Every plug in a moulded row of eight RJ45 ports must have its metal sides, about 11.7 apart, touched by an earthed screen round the row; 150,000 are needed a year. From the middle of the screen's front face, z up from the circuit board, the moulding is 128.1 wide, 18.4 high and runs from y 0.2 to 17.5, with mouths at 15.9 pitch, each 11.9 wide from z 7.5 to 14.3, then for the latch 6.3 wide up to z 15.9 and 4.06 wide up to z 17.35, and finger grooves beside them, 12.8 across, 2.8 high at z 11 and reaching back to y 6.5; its nose has its underside at z 5.6 back to y 1.3, then 3.2 mm channels. The panel window round the nose is 129.6 wide, z 4.85 to 19.15, and the board, 1.6 thick, offers 1.4 mm earth holes at x ±64.3, y 6, at seven places of 15.9 pitch, y 17.6, and at x ±15.9 and ±47.7, y 3.5, with tracks between them to be cleared by 1 mm; a cord may pull 50 N.

The screen has to spring, solder and fold, so I use hard brass strip, 0.2 mm, nickel plated, from a progressive die.

It slides on from the front, and its back is then folded down to lock it on the moulding. A short chin wraps under the nose. The walls end 1.4 mm above the board, clear of the tracks, and only 13 legs, each 1 mm wide, go down into the earth holes: two at the sides, seven at the back, four from the chin. They share the 50 N pull with the moulding's own fixing.

Each port's opening is stepped to follow plug and latch. The metal of the opening isn't wasted: two fingers, 2.2 mm wide, fold inwards from its edges. Their crowns stand 3.7 mm inside the mouth and 11.3 mm apart, so an 11.7 mm plug spreads them by about 0.2 mm each. Their ends flare outwards, so that a plug can be drawn out without catching.

The model, in FreeCAD:

```python
"""Jack shell. Slid onto the housing from the front; then its back is folded down."""

from math import copysign, cos, radians, sin
import FreeCAD as App
import Part
from FreeCAD import Vector

PORT_PITCH = 15.9
JACK_W = 128.4
JACK_H = 18.4
JACK_D = 17.5
LIP_Y = 1.3
LIP_Z = 5.6
SHELL_T, SHELL_R = 0.2, 0.25
CHIN_L, SHELL_Z = 0.7, 1.4  # its chin wraps under the nose
OPENING_Z, OPENING_STEPS = 7.2, [(13, 14.6), (7.2, 16.4), (4.8, 17.7)]  # width, top
FINGER_W, FINGER_Z, FINGER_ROOT, FINGER_ANGLE = 2.2, 11, 0.1, 85
FINGER_L, FLARE_ANGLE, FLARE_L = 3.3, 15, 0.8  # their crown meets the plug's screen
LEG_W, LEG_L, LEG_Y, CHIN_LEG_Y = 1, 4.2, 6, 3.5
TAIL_L = 2.8
PORT_XS = [(i - 3.5) * PORT_PITCH for i in range(8)]
PARTITION_XS = [(i - 3) * PORT_PITCH for i in range(7)]
PEG_XS = PARTITION_XS[::2]
SHELL_LEGS = [(s * (JACK_W + SHELL_T) / 2, LEG_Y) for s in (-1, 1)] + [(x, JACK_D + SHELL_T / 2) for x in PARTITION_XS]
SHELL_BEND = SHELL_T + SHELL_R
FINGER_RUNS = [(FINGER_ROOT, FINGER_ANGLE, SHELL_R), (FINGER_L, FLARE_ANGLE, SHELL_R), (FLARE_L, 0, 0)]
CHIN_RUNS = [(CHIN_LEG_Y - CHIN_L - 2 * SHELL_BEND + SHELL_T / 2, -90, SHELL_R), (LIP_Z - SHELL_R - SHELL_BEND + TAIL_L, 0, 0)]
X, Y, Z = Vector(1, 0, 0), Vector(0, 1, 0), Vector(0, 0, 1)


def strip(origin, x_dir, y_dir, start, heading, thickness, runs):
    """The section of a bent strip, drawn along its middle."""
    x, y = start
    stations = [(x, y, radians(heading))]
    for length, turn, radius in runs:
        x += length * cos(radians(heading))
        y += length * sin(radians(heading))
        stations.append((x, y, radians(heading)))
        if turn:
            bend, inward = radius + thickness / 2, copysign(90, turn)
            center_x = x + bend * cos(radians(heading + inward))
            center_y = y + bend * sin(radians(heading + inward))
            for angle in (heading + turn / 2, heading + turn):
                x = center_x - bend * cos(radians(angle + inward))
                y = center_y - bend * sin(radians(angle + inward))
                stations.append((x, y, radians(angle)))
            heading += turn
    left, right = [
        [
            origin + x_dir * (px - s * sin(a) * thickness / 2) + y_dir * (py + s * cos(a) * thickness / 2)
            for px, py, a in stations
        ]
        for s in (1, -1)
    ]
    edges, last = [], right[0]
    for side in (left, right[::-1]):
        edges.append(Part.LineSegment(last, side[0]).toShape())
        last = side[0]
        for i in range(1, len(side) - 1, 3):  # a straight, then a bend
            edges.append(Part.LineSegment(last, side[i]).toShape())
            edges.append(Part.Arc(side[i], side[i + 1], side[i + 2]).toShape())
            last = side[i + 2]
        edges.append(Part.LineSegment(last, side[-1]).toShape())
        last = side[-1]
    return Part.Face(Part.Wire(edges))


def shell_opening():
    """A port's stepped opening in the shell."""
    steps = [
        Part.makeBox(width, SHELL_T, top - OPENING_Z, Vector(-width / 2, 0, OPENING_Z))
        for width, top in OPENING_STEPS
    ]
    return steps[0].multiFuse(steps[1:])


half, middle, wall = JACK_W / 2 - SHELL_R, JACK_H + SHELL_T / 2, JACK_H - SHELL_R - SHELL_Z
top, chin = JACK_D - SHELL_R - SHELL_BEND, (SHELL_BEND + CHIN_L, LIP_Z - SHELL_R - SHELL_T / 2)
runs = [(CHIN_L, -90, SHELL_R), (JACK_H - SHELL_R - LIP_Z, -90, SHELL_R)]
runs += [(top, -90, SHELL_R), (wall, 0, 0)]
shell = strip(Vector(-half, 0, 0), Y, Z, chin, 180, SHELL_T, runs).extrude(X * (2 * half))

side = strip(
    Vector(0, LIP_Y, 0), X, Z,
    (half - SHELL_T, middle), 0, SHELL_T, [(SHELL_T, -90, SHELL_R), (wall, 0, 0)],
).extrude(Y * (JACK_D - SHELL_BEND - LIP_Y))
parts = [side, side.mirror(Vector(0, 0, 0), X)]

for x, y in SHELL_LEGS[:2]:
    parts.append(Part.makeBox(SHELL_T, LEG_W, LEG_L, Vector(x - SHELL_T / 2, y - LEG_W / 2, SHELL_Z - LEG_L)))
for x, y in SHELL_LEGS[2:]:
    parts.append(Part.makeBox(LEG_W, SHELL_T, LEG_L, Vector(x - LEG_W / 2, y - SHELL_T / 2, SHELL_Z - LEG_L)))

# legs that tie the chin to the board
chin_leg = strip(Vector(-LEG_W / 2, 0, 0), Y, Z, chin, 0, SHELL_T, CHIN_RUNS).extrude(X * LEG_W)
parts += [chin_leg.translated(Vector(x, 0, 0)) for x in PEG_XS]
shell = shell.multiFuse(parts)

opening = shell_opening()
for x in PORT_XS:
    shell = shell.cut(opening.translated(Vector(x, 0, 0)))

# fingers that press on the plug's screen
finger = strip(
    Vector(0, 0, FINGER_Z - FINGER_W / 2), X, Y,
    (-OPENING_STEPS[0][0] / 2, SHELL_T / 2), 0, SHELL_T, FINGER_RUNS,
).extrude(Z * FINGER_W)
fingers = [finger, finger.mirror(Vector(0, 0, 0), X)]
shell = shell.multiFuse([f.translated(Vector(x, 0, 0)) for x in PORT_XS for f in fingers])

result = shell.removeSplitter()
Part.show(result)
```
